- The outer length of a drone's port aileron. It has no drive of its own; the inner length turns it.
- Datum: hinge line, at the middle hinge rib.
- Hinge: 6 mm carbon tube along the whole length, 20 degrees each way.
- Ribs: faces 0.75 mm outboard of the datum, and 358.5 mm out at the tip.
- Inner length: reaches in with a tongue 3 mm thick, from 22 to 38 mm behind the hinge line, its end 8.35 mm outboard of the datum. It is glued in, and locates this part. From 18 mm behind the hinge line to the trailing edge, the inner length's end face lies 1.25 mm outboard of the datum, and is glued to this part's end.
- Wing skins: end 4 mm ahead of the hinge line. Carried on to it, their inner faces would lie 8.0 mm above and below it at the inner end, 7.3 mm at the tip.
- Trailing edge: in line with the wing's, 62.5 mm behind the hinge line tapering to 57.5.
- Load: 0.15 N m of air load about the hinge.
- Sea water gets in and must run out. -10 to 45 °C.
- 20 a year.

A light hollow body with inside ribs and a long bore is a natural print: sintered PA12, standing on end. The wall is 0.9 mm, with two ribs between solid ends.

The nose is round about the hinge line, with a radius 0.6 mm inside the skins' faces as carried on, so the gap to the skins' edges, about 2 mm, stays the same through the whole 20 degrees. The bore is 6.25 mm and turns dry on the tube.

At the inner end I leave 0.6 mm to the rib, since the glued tongue fixes the part there. Its pocket has 0.1 mm of glue all round. At 0.15 N m and a 30 mm lever it carries only 5 N. At the tip I leave 3 mm: over 354 mm, heat moves nylon by about 1 mm, and print scatter can add another.

A 4 mm channel runs lengthwise through all the ribs. It lets loose powder out after printing, but not all the water afterwards. At rest the trailing edge lies lowest, and the channel is only 14 mm behind the hinge line, so with the channel alone up to about 50 ml would stay in the three bays. Each bay therefore has a 4 mm drain hole through its lower wall, halfway along the bay and centred 3 mm ahead of the hollow's aft end. The holes let nearly all of that out, while the channel lets air in.

CAD program (FreeCAD, mm):

```python
"""Port outer aileron. x runs outboard from the aircraft's middle, y aft from 30% of the wing's chord, z up from the chord plane.
The brief's datum, the hinge line at the middle hinge rib, is at (1140, 112.5, 6.6)."""

import math
import FreeCAD as App
import Part
from FreeCAD import Vector

BOND = 0.1  # glue line on a face
SIDES = PORT, STARBOARD = 1, -1
PYLON_X = 400
HEAD_HALF = 24
SKIN, RIB_T, TRAILING = 1, 1.5, 0.7  # TRAILING: half the trailing edge's thickness
OUTER_X0, OUTER_X1, ROOT, TIP, THICK, CAMBER = PYLON_X + HEAD_HALF, 1500, 290, 230, 0.13, 0.04
HINGE, HINGE_D = 0.75, 6
END_RIB, END_GAP, END_PLAY = 10, 0.6, 3  # the gap is at the middle hinge, the play at the ends
TENON = (22, 38, 3, 7)  # from and to, aft of the hinge line, thickness, depth
AILERON_HINGES = (780, 1140, OUTER_X1 - RIB_T / 2)
DRAIN_D = 4


def spread(a, b, count):
    return [a + (b - a) * k / (count - 1) for k in range(count)]


def slab(x0, x1, y0, y1, z0, z1):
    return Part.makeBox(x1 - x0, y1 - y0, z1 - z0, Vector(x0, y0, z0))


def chord(x):
    return ROOT + (TIP - ROOT) * (x - OUTER_X0) / (OUTER_X1 - OUTER_X0)


def foil_point(x, u, side):
    """At the share u of the chord, on the upper (1) or lower (-1) side or the mean line (0)."""
    s, c = math.sqrt(u), chord(x)
    half = 5 * THICK * c * (0.2969 * s - 0.126 * u - 0.3516 * u ** 2 + 0.2843 * u ** 3 - 0.1036 * u ** 4) + TRAILING * u
    mean = CAMBER * c * (1 - ((u - 0.4) / (0.4 if u < 0.4 else 0.6)) ** 2)
    return Vector(x, (u - 0.3) * c, mean + side * half)


def hinge_point(x):
    return foil_point(x, HINGE, 0)


def nose_radius(x):
    return foil_point(x, HINGE, 1).z - hinge_point(x).z - SKIN - 0.6


def hinge_frame(x):
    """On the hinge line, with x along it and z up."""
    way = (hinge_point(x + 1) - hinge_point(x)).normalize()
    up = way.cross(Vector(0, 1, 0)).normalize()
    return App.Placement(hinge_point(x), App.Rotation(way, up.cross(way), up, "ZXY"))


def along_chord(x):
    return hinge_frame(x) * App.Placement(Vector(0, 0, 0), App.Rotation(Vector(1, 0, 0), -6))


def surface_section(x, wall):
    """A round nose about the hinge, and two tangents to the trailing edge."""
    centre, r = hinge_point(x), nose_radius(x) - wall
    reach = foil_point(x, 1, 0) - centre
    taper = math.asin((r + wall - TRAILING) / reach.Length)
    aft = Vector(reach).normalize()
    up = Vector(1, 0, 0).cross(aft)
    touch = [centre + (aft * math.sin(taper) + up * (side * math.cos(taper))) * r for side in SIDES]
    end = [centre + reach * (0.88 if wall else 1) + up * (side * (0.4 if wall else TRAILING)) for side in SIDES]
    return Part.Wire([
        Part.Arc(touch[0], centre - aft * r, touch[1]).toShape(),
        Part.LineSegment(touch[1], end[1]).toShape(),
        Part.LineSegment(end[1], end[0]).toShape(),
        Part.LineSegment(end[0], touch[0]).toShape(),
    ])


def piece(a, b, wall):
    return Part.makeLoft([surface_section(x, wall) for x in (a, b)], True, True)


def surface(x0, x1):
    """One length of aileron between two hinge ribs: hollow, ribbed, and free on the hinge tube.
    The tenon of its neighbour, which bridges the middle hinge, is bonded in it; its far end is free to grow."""
    lug, gap = x0, RIB_T / 2 + END_GAP
    x0, x1 = x0 + gap, x1 - RIB_T / 2 - END_PLAY
    flap = piece(x0, x1, 0)

    start, end, thickness, depth = TENON
    tenon = slab(-gap - depth - BOND, gap + depth + BOND, start - BOND, end + BOND, -thickness / 2 - BOND, thickness / 2 + BOND)
    flap = flap.cut(tenon.transformed(along_chord(lug).toMatrix()))

    ribs = [x0 + END_RIB - 2, *spread(x0, x1, 4)[1:3], x1 - END_RIB + 2]
    for a, b in zip(ribs, ribs[1:]):
        flap = flap.cut(piece(a + 2, b - 2, 0.9))
        middle = (a + b) / 2
        hollow_end = 0.88 * (foil_point(middle, 1, 0) - hinge_point(middle)).Length
        drain = Part.makeCylinder(DRAIN_D / 2, 5, Vector(0, hollow_end - 3, -5))  # through the lower wall only
        flap = flap.cut(drain.transformed(along_chord(middle).toMatrix()))

    tube = Part.makeCylinder(HINGE_D / 2 + 0.125, 800, Vector(-400, 0, 0), Vector(1, 0, 0))
    flap = flap.cut(tube.transformed(hinge_frame(x0).toMatrix()))
    vent = Part.makeCylinder(2, 800, Vector(-400, 14, 0), Vector(1, 0, 0))  # lets powder out, and air in as the bays drain
    return flap.cut(vent.transformed(along_chord(x0).toMatrix()))


result = surface(*AILERON_HINGES[1:])
Part.show(result)
```
